A safety scanner at the corner of a low robot looks along its flank through a slot. Behind that slot, the inside of the robot must be closed off. 200 a year, two per robot.

- The slot runs between the frame's floor, top at 40 mm above the ground, and a shelf with its underside at 104 mm.
- In plan, with x across and y lengthwise from the drive axle, the closure's inner face starts at x 314, y 96 and runs tailward, leaning inward by 7° so that the scanner sees past it.
- The shelf and the ribs at its ends cover only y 200 to 353. Past them, the slot's upper edge is the foot of the flank's wall, also at 104 mm, with its inner face at x 321.
- The floor has an opening for the wheel up to y 92, and a round one for a castor, 107 mm in radius about x 196, y 495. The closure must stand on solid floor.
- It carries no load except knocks.

Nothing here asks for a bend. The part is a rectangular plate, 320 × 64 × 6 mm, with two flat strips welded onto its upper edge. All three are laser-cut from 6 mm S355, and the plate's foot is welded to the floor.

The plate's height is the distance from floor to shelf. The length comes from the two openings: the plate starts 4 mm past the wheel's and ends about 6 mm short of the castor's, so its whole foot has floor to be welded to.

The 7° lean is set when the plate is placed, so both ends are cut square. The robot's second slot lies at the opposite corner, turned half round, so the same piece serves either flank. At 6 mm it stays straight without a folded edge.

The plate alone doesn't close the inside off past the shelf. Between its upper edge and the flank's wall it leaves a gap open upward, up to 14 mm wide toward the wheel and 32 to 40 mm toward the castor. The strips cover this gap, one from the wheel's end to the rib at y 200, the other from the rib at y 353 to the castor's end. They lie above 104 mm, so the slot keeps its full height. The one near the castor has a 14 mm hole for a safety edge's lead that rises there.

The strips stop 0.5 mm short of the ribs and the wall, and the weld fills that. It's laid from below, through the slot: on one flank a bogie's pivot pin goes in through the wall only 1.5 mm above the strip near the wheel, and a bead on top would be in its way.

The part in build123d (millimetres):

```python
"""Slot wall, drawn lying flat: x runs along its foot from the wheel's end, y up from the floor, z through its thickness to the outer face."""

from build123d import *

SLOT_TOP = 104
FLOOR_Z = 30
FLOOR_T = 10
WALL = 6
FLOOR_TOP = FLOOR_Z + FLOOR_T
STRIPS = [[(0, 0), (104.2, 0), (101.9, 19), (0, 6.5)],
          [(259.5, 0), (320, 0), (320, 45.8), (254.8, 37.8)]]  # as (x, z) on the upper edge: out to the flank's wall, 0.5 short of it and of the ribs
LEAD_AT, LEAD_HOLE = (289, 9.3), 14  # a safety edge's lead rises here


def outline(points, radius=0):
    """A polygon of (x, y) or (x, y, corner radius)."""
    area = sum(a[0] * b[1] - a[1] * b[0] for a, b in zip(points, points[1:] + points[:1]))
    with BuildSketch() as sketch:
        Polygon(*[p[:2] for p in (points if area > 0 else points[::-1])], align=None)
        radii = [p[2] if len(p) > 2 else radius for p in points]
        for r in set(radii) - {0}:
            fillet([sketch.vertices().sort_by_distance((*p[:2], 0))[0] for p, q in zip(points, radii) if q == r], r)
    return sketch.sketch


def window(x0, x1, y0, y1, radius=8):
    return outline([(x0, y0), (x1, y0), (x1, y1), (x0, y1)], radius)


with BuildPart() as wall:
    with BuildSketch():
        add(window(0, 320, 0, SLOT_TOP - FLOOR_TOP, 0))
    extrude(amount=WALL)
    with BuildSketch(Plane.XZ.offset(FLOOR_TOP - SLOT_TOP)):  # the strips, welded onto the upper edge
        for strip in STRIPS:
            add(outline(strip))
        with Locations(LEAD_AT):
            Circle(LEAD_HOLE / 2, mode=Mode.SUBTRACT)
    extrude(amount=-WALL)

result = wall.part
```
